Closes a robot vacuum's front bumper from below, holds it down on the chassis, and limits its travel to 3 mm back and about 2.5 mm sideways.

- Datum: centre axis, floor; angles from straight ahead.
- Bumper: lower edge at height 21, radius 167.9. Six bosses end there, on radius 164 at ±17.5, ±51.5 and ±82.5 degrees, with 1.8 mm pilot holes for 2.2 x 9.5 tapping screws with 4.2 mm heads.
- Chassis flange: heights 18.8 to 21. Its slots reach 6.2 mm behind and 5.9 mm beside the four front boss axes. At the rear two they reach 6.4 mm behind and 3.25 mm ahead, with the inner wall 154.3 mm from the centreline. The flange's edge lies 161.9 mm ahead and 162.4 mm out to each side; below it the chassis stays within radius 153, save for the block and bosses named next.
- Keep clear, at the end of travel straight back or straight sideways: a sensor block 24 mm wide ending 155.8 mm ahead, its corners rounded to 2 mm; a 6 mm boss 43.5 mm ahead and 146 mm out on each side.
- Sills of 17 mm are climbed; blows of 0.12 J.
- 60,000 a year.

The strip is an L in section: a floor 2.5 mm thick that reaches under the chassis flange with 0.3 mm to spare, and a 2 mm rim that meets the bumper. The floor keeps the bumper from lifting while it slides.

Six sleeves of 6.4 mm rise through the flange's slots to the bosses. They are the stops as well: 6.2 - 3.2 = 3.0 mm to the rear, 5.9 - 3.2 = 2.7 mm to each side. At the rear pair, blocks reach in to 157 mm from the centreline, which leaves the same 2.7 mm.

The underside is at 16 mm, 1 mm below the sill's top, and rises to 17.6 mm at the rim, 0.6 mm above it, so that the strip meets the sill with its slope and rides up. Notches clear the sensor block and the two bosses. The sensor block's notch is 30 mm wide, which leaves over 0.6 mm at the block's rounded corner at the end of sideways travel; 28.4 mm would leave only 0.1 mm there, too little for moulded parts. ABS, injection moulded, matches the bumper in colour and toughness.

The model, in CadQuery:

```python
"""Bumper strip. Its underside rises toward the rim, so that it rides up a sill."""

import math
import cadquery as cq

DRAFT = 0.6
WALL = 2
SIDES = (1, -1)  # left, right
BOSS = 6
SMALL_CLEAR = 2.6
SKIRT_Z, FLANGE_Z, BAND_Z = 16, 18.8, 21
SILL = 17  # that the robot climbs
BUMPER_END_X = -3.4
END_SLANT = 0.55
BUMPER_R = 167.9
BUMPER_TRAVEL = 3
BUMPER_SWAY = 2.5
END_LUG_Y = 157
STRIP_IN_R, STRIP_SCREW_R = 156, 164
STRIP_ANGLES = [s * a for a in (17.5, 51.5, 82.5) for s in SIDES]
STRIP_SEAT = 18.7
COVER_SCREWS = [(58.5, 87), (25, 87), (43.5, 146)]


def polar(r, angle):
    return r * math.cos(math.radians(angle)), r * math.sin(math.radians(angle))


def lean_over(height):
    return height * math.tan(math.radians(DRAFT))


def mirrored(half):
    """The points of a symmetric outline from those of its left half."""
    return [*half, *[(x, -y) for x, y in reversed(half)]]


def slab(x0, x1, y0, y1, z0, z1):
    return (
        cq.Workplane("XY", origin=((x0 + x1) / 2, (y0 + y1) / 2, z0))
        .rect(x1 - x0, y1 - y0)
        .extrude(z1 - z0)
    )


def pins(points, d, z0, z1):
    return cq.Workplane("XY", origin=(0, 0, z0)).pushPoints(points).circle(d / 2).extrude(z1 - z0)


def posts(points, d, root, tip):
    """Drafted cores, d across at their tips."""
    post = cq.Solid.makeCone(d / 2 + lean_over(tip - root), d / 2, tip - root)
    return cq.Workplane("XY", origin=(0, 0, root)).pushPoints(points).eachpoint(lambda loc: post.moved(loc))


screws = [polar(STRIP_SCREW_R, a) for a in STRIP_ANGLES]

profile = [
    (STRIP_IN_R, SKIRT_Z),
    (161, SKIRT_Z),
    (BUMPER_R - 0.1, SILL + 0.6),
    (BUMPER_R, BAND_Z),
    (BUMPER_R - WALL, BAND_Z),
    (BUMPER_R - WALL - 0.1, FLANGE_Z - 0.3),
    (STRIP_IN_R, FLANGE_Z - 0.3),
]
section = cq.Sketch().polygon([*profile, profile[0]]).vertices(">>X[-2]").fillet(1).reset()
strip = (
    cq.Workplane("XZ")
    .placeSketch(section)
    .revolve(360, (0, 0, 0), (0, 1, 0))
    .rotate((0, 0, 0), (0, 0, 1), 180)  # the seam falls in the open end
)

strip = strip.union(pins(screws, 6.4, SILL + 1, BAND_Z))
x, y = screws[-2]
stop = slab(x - 3.2, x + 3.2, END_LUG_Y, y - 1, SILL + 1, BAND_Z - 0.2)
strip = strip.union(stop).union(stop.mirror("XZ"))  # its stops, wide enough for its sway

x, y = COVER_SCREWS[2]
pocket = slab(x - 4, x + 4 + BUMPER_TRAVEL, 140, y + BOSS / 2 + BUMPER_SWAY + 0.5, 10, 30).edges("|Z").fillet(2)
strip = strip.cut(pocket).cut(pocket.mirror("XZ"))

# All that lies behind the slanted cut at the bumper's ends
end_zone = (
    cq.Workplane("XY", origin=(0, 0, 10))
    .polyline(mirrored([(-230, 190), (BUMPER_END_X - 22 * END_SLANT, 190), (BUMPER_END_X + 28 * END_SLANT, 140)]))
    .close()
    .extrude(20)
)
notch = slab(150, 159.7, -15, 15, 10, 30).edges("|Z").fillet(1)  # clears the sensor block at the end of the sway too
strip = (
    strip.cut(end_zone)
    .cut(notch)
    .cut(posts(screws, 4.5, 15, STRIP_SEAT))
    .cut(pins(screws, SMALL_CLEAR, 15, 22))
)

result = strip
```
